A bolt pulls a round wooden digger handle into its steel socket. This part goes between the bolt's nut and the wood.

- Handle: ash, 38 mm diameter, not to be notched. Wet, it bears about 4.6 MPa across the grain.
- Bolt: M6, through a 6.6 mm hole square to the handle's axis. Its pull reaches 2.8 kN when the user closes the blades.
- Nut: M6 flanged lock nut, flange 14.2 mm across. For full thread its seat can be at most 24 mm from the handle's axis.
- Space: the next bolt is 47 mm along the handle and needs the same part; the socket walls are 39.2 mm apart.
- Exposure: rain and wet soil.
- Output: 80,000 a year.

At 4.6 MPa, 2.8 kN needs at least 610 mm² of wood, and the nut's flange alone covers about 124 mm². A flat plate would touch the round handle only along a line, so I curve the part to the handle's 19 mm radius.

It measures 36 mm along the handle and 26 mm across. That leaves 11 mm to its neighbour and room inside the socket walls. After the hole and its raised flat, about 770 mm² bears on the wood, at 3.6 MPa.

The nut needs a flat seat, so one is pressed up by 0.5 mm with 45 degree flanks. It lies 21.5 mm from the handle's axis, within the bolt's reach.

The part is blanked, pressed and pierced from 2 mm S355 sheet, tumbled to take off burrs, and zinc plated. I expect the rim to start yielding only slightly above the rated pull, which a test must confirm; yielding there beds it onto the wood.

CAD program (FreeCAD, mm):

```python
"""Handle washer."""

from math import radians, tan

import FreeCAD as App
import Part
from FreeCAD import Vector

HANDLE_D = 38
BOLT_HOLE = 6.6
PAD_D, PAD_RISE, PAD_FLANK = 11, 0.5, 4  # pressed flat under the nut, measured inside
SADDLE_L, SADDLE_W, SADDLE_R = 36, 26, 5  # curved washer that spreads a bolt's pull on the wood
SHEET = 2
FORM_OVER = 10


def pad(wall):
    """A flat with flanks of 45 degrees, pressed out below z = 0: its inside, or with wall its outside."""
    flat = PAD_D / 2 + wall * tan(radians(45 / 2))
    return Part.makeCone(flat, flat + PAD_FLANK, PAD_FLANK, Vector(0, 0, -PAD_RISE - wall))


def saddle_form(wall=0):
    """The handle's round on the x axis, with a pad below it: the washer's inside, or with wall its outside."""
    half = SADDLE_L / 2 + FORM_OVER
    handle = Part.makeCylinder(HANDLE_D / 2 + wall, 2 * half, Vector(-half, 0, 0), Vector(1, 0, 0))
    return handle.fuse(pad(wall).translated(Vector(0, 0, -HANDLE_D / 2)))


outside, inside = saddle_form(SHEET), saddle_form()
blank = Part.makeBox(SADDLE_L, SADDLE_W, HANDLE_D, Vector(-SADDLE_L / 2, -SADDLE_W / 2, -HANDLE_D))
corners = [e for e in blank.Edges if e.BoundBox.ZLength > HANDLE_D / 2]
blank = blank.makeFillet(SADDLE_R, corners)
blank = blank.cut(Part.makeCylinder(BOLT_HOLE / 2, HANDLE_D + 2, Vector(0, 0, -HANDLE_D - 1)))

result = outside.cut(inside).common(blank)
Part.show(result)
```
